- Carries three glass disks in a drive at 10,000 rpm. Datum: spindle axis, and the plane where the stack rests (0), positive toward the clamp.
- Stack: disks of 20 mm bore and 0.8 mm thickness with two 24 mm spacers, 6.0 mm high in all.
- A spring clamp sits at height 5.65 and squeezes the stack with 290 to 400 N. Its six M1.6 screws, on a 7.6 mm circle, enter 2 mm.
- Bearing shaft: 2.52 mm press end, with a 3 mm shoulder at height 3.2. The fixed sleeve, 8.6 mm across, ends at 2.9.
- Ring magnet: 17.56 mm outside, 15.5 mm inside, from -1.0 to 2.6. Its flux needs a path round the outside.
- The housing floor is at -1.4.
- 5 to 55 °C; 2,000,000 a year.

The magnet needs iron round it and the disks need a true seat, so one magnetic steel piece does both. I turn it from 430 stainless bar. Aluminium would be lighter but would need a separate flux ring.

The disk seat is 19.96 mm, 0.04 under the bore, and runs to the top of the 6 mm stack so that it guides the last disk too. Where it meets the flange an undercut 0.2 mm deep and 0.5 mm high clears the tool's nose radius, and the first disk lies flat.

The flange is 24 mm across and 1 mm thick. At 400 N over its 138 mm² the pressure is only 3 MPa.

Inside, the magnet stands against a 0.5 mm wide shoulder, with a 1.18 mm wall round it, or 0.98 mm at the undercut. The web is 2.45 mm thick, enough for the clamp screws' 2 mm. Its 2.5 mm bore grips the shaft by 0.02 mm.

CAD program (CadQuery, mm):

```python
"""Hub. Its rim carries the seat right through the last disk, and an undercut lets the first lie flat on the flange;
the rotor magnet stands on a shoulder.
Drawn with the clamp toward -z and the stack resting at z = 8.2, so a height in the brief is 8.2 - z."""

import cadquery as cq

DISK_BORE = 20
DISK_T = 0.8
DISK_PITCH = 2.6
RING_D = 24
DISKS = [2.6 + k * DISK_PITCH for k in range(3)]  # middle planes
HUB_RIM, HUB_FLANGE = DISKS[0] - DISK_T / 2, DISKS[-1] + DISK_T / 2
HUB_Z, HUB_ROOF, HUB_END, HUB_SEAT_D, ROTOR_D, ROTOR_Z = 2.55, 5, 9.2, DISK_BORE - 0.04, 17.6, 5.6
UNDERCUT, UNDERCUT_W = 0.2, 0.5
SPIGOT_D = 2.5
CLAMP_CIRCLE = 3.8
CLAMP_SCREWS = range(0, 360, 60)


def turned(*profile):
    """A solid of revolution about z, from (diameter, z) points."""
    return (
        cq.Workplane("XZ")
        .polyline([(d / 2, z) for d, z in profile])
        .close()
        .revolve(360, (0, 0, 0), (0, 1, 0))
    )


neck, edge = HUB_SEAT_D - 2 * UNDERCUT, HUB_FLANGE - UNDERCUT_W
hub = turned((SPIGOT_D, HUB_Z), (ROTOR_D, HUB_Z), (ROTOR_D, HUB_RIM), (HUB_SEAT_D - 0.2, HUB_RIM), (HUB_SEAT_D, HUB_RIM + 0.1),
             (HUB_SEAT_D, edge), (neck, edge + UNDERCUT), (neck, HUB_FLANGE),
             (RING_D, HUB_FLANGE), (RING_D, HUB_END), (ROTOR_D, HUB_END), (ROTOR_D, ROTOR_Z),
             (ROTOR_D - 1, ROTOR_Z), (ROTOR_D - 1, HUB_ROOF), (SPIGOT_D, HUB_ROOF))
screws = (
    cq.Workplane("XY", origin=(0, 0, HUB_Z))
    .polarArray(CLAMP_CIRCLE, 0, 360, len(CLAMP_SCREWS))
    .circle(1.6 / 2)
    .extrude(HUB_ROOF - HUB_Z)
)

result = hub.cut(screws)
```
